A sliding table is held down on its rail by a plastic strip under a 45° face. As the strip wears, this part must press it back up. y is from the centre plane, z from the mounting face, x from the table's middle.

- Rail: guide face from y −35, z 62 to y −41.5, z 55.5; trough floor from there to y −32.2, z 46.2; far wall from there up to y −17.5, z 61.
- Strip: 1.5 mm thick; round bead on its back, 3.6 mm across, centred 2.95 mm off the face and 3.8 mm down it.
- Table: 6.3 mm round socket at y −26, z 63; slot above it from y −34 to −24, up to z 76.2; end covers 150 mm apart.
- M5 screws come through the table's side at z 71.5: two at x ±61, and one at x 0 whose tip stands at y −37 behind a spring, 3.8 mm across and 10 mm long when fitted.
- Up to 350 N square to the face.
- 2,000 a year.

The strip needs pushing outward and up, while the screws push inward. A lever that rocks in the table's socket turns one into the other. Its 6 mm bead runs the whole length, so the load is spread and no pin is needed.

The strip pushes on a 10.9 mm lever and the screws on 8.5 mm. So 350 N at the face asks 450 N of the two outer screws, 225 N each. The arm's upper part is 6.5 mm thick.

A constant section suits extrusion in 6063-T6, sawn to 149.6 mm and anodised. The groove for the strip is round too, so that the strip can turn and lie flat as the arm rocks. For that, the arm's sloping face stands 0.5 mm behind the strip's back, 2.05 mm off the guide face. Flush with the back, it would take the load before the bead, which has 0.15 mm of play in its groove. Half a millimetre of wear would then tilt the arm 2.6° and move the load to the strip's lower edge, where its lever is about 14 mm and each outer screw carries about 290 N. Set back, the face leaves the load to the bead. With the bead home in its groove, 0.35 mm is left behind the strip, and the arm's rounded lower edge meets it 3.4 mm below the bead, after a turn of 6°. Taking up the play in groove, socket and rail uses nearly 2° of that, and the rest follows about 0.8 mm of wear. Past that, the load does move to the lower edge. The only machining is a pocket 4.5 mm across and 5 mm deep, which seats the spring at the length given.

The model, in FreeCAD:

```python
"""Adjusting arm."""

import math
import FreeCAD as App
import Part
from FreeCAD import Vector

LEAD = 0.3  # half the lead-in chamfer of the spring pocket
DIAGONAL = math.sqrt(0.5)
PLUS_Y = Vector(0, 1, 0)
WAY_IN = 35
WAY_LIP = 62
UNDERCUT, TROUGH = 9.2, 13.1  # length of the 45 degree guide face, and width of the trough square to it
TABLE_GAP = 1.5  # to the rail
SPRING_X = 0
ADJUST_Z = 71.5
STRIP_T = 1.5
STRIP_PLAY = 0.05
STRIP_BACK = STRIP_T + STRIP_PLAY
STRIP_ROOM = 0.5  # behind the strip, so that its bead carries the load and it can turn as the arm rocks
SLOPE_KEY = 3.8
KEY_W = 3.6
KEY_H = 1.4
KEY_PLAY = 0.15
PIVOT_Y = -26
PIVOT_Z = 63
PIVOT_D = 6
ARM_IN, ARM_OUT, ARM_HEEL, ARM_TOP, ARM_L = -25.5, -32, -27.5, 75.2, 149.6
SPRING_POCKET_D = 4.5
SPRING_POCKET = 5


def trough(down, off):
    """The point (y, z) that lies so far down the 45 degree guide face, and so far off it."""
    return WAY_IN + (down - off) * DIAGONAL, WAY_LIP - (down + off) * DIAGONAL


def near(points):
    return [Vector(-ARM_L / 2, -y, z) for y, z in points]


def wing_tip(back=STRIP_BACK):
    """The two lower corners of what reaches into a trough."""
    return [trough(UNDERCUT - TABLE_GAP, TROUGH - TABLE_GAP), trough(UNDERCUT - TABLE_GAP, back)]


def arm_body():
    x = -ARM_L / 2
    back = STRIP_BACK + STRIP_ROOM
    tip, toe = near(wing_tip(back))
    corners = [Vector(x, ARM_IN, ARM_TOP), Vector(x, ARM_OUT, ARM_TOP), Vector(x, ARM_OUT, toe.z + ARM_OUT - toe.y),
               toe, tip, Vector(x, ARM_HEEL, tip.z + ARM_HEEL - tip.y)]

    # for the bearing strip's round key
    key_r = KEY_W / 2 + KEY_PLAY
    key_off = STRIP_BACK + KEY_H
    half = math.sqrt(key_r**2 - (key_off - back)**2)
    key = near([trough(SLOPE_KEY - half, back), trough(SLOPE_KEY, key_off + key_r), trough(SLOPE_KEY + half, back)])

    pivot_r = PIVOT_D / 2
    pivot = [Vector(x, ARM_HEEL, PIVOT_Z - math.sqrt(pivot_r**2 - (ARM_HEEL - PIVOT_Y)**2)),
             Vector(x, PIVOT_Y + pivot_r, PIVOT_Z),
             Vector(x, ARM_IN, PIVOT_Z + math.sqrt(pivot_r**2 - (ARM_IN - PIVOT_Y)**2))]

    edges = Part.makePolygon([pivot[2], *corners[:3], key[0]]).Edges
    edges.append(Part.Arc(*key).toShape())
    edges += Part.makePolygon([key[2], *corners[3:], pivot[0]]).Edges
    edges.append(Part.Arc(*pivot).toShape())
    body = Part.Face(Part.Wire(edges)).extrude(Vector(ARM_L, 0, 0))

    middles = [Vector(0, c.y, c.z) for c in corners]
    rounded = [e for e in body.Edges if any(e.CenterOfMass.distanceToPoint(m) < 1e-4 for m in middles)]
    return body.makeFillet(0.6, rounded)


def spring_pocket():
    mouth = Vector(SPRING_X, ARM_OUT, ADJUST_Z)
    r = SPRING_POCKET_D / 2
    pocket = Part.makeCylinder(r, SPRING_POCKET, mouth, PLUS_Y)
    lead = Part.makeCone(r + 2 * LEAD, r, 2 * LEAD, mouth, PLUS_Y)
    return pocket, lead


arm = arm_body()
for room in spring_pocket():
    arm = arm.cut(room)

result = arm.removeSplitter()
Part.show(result)
```
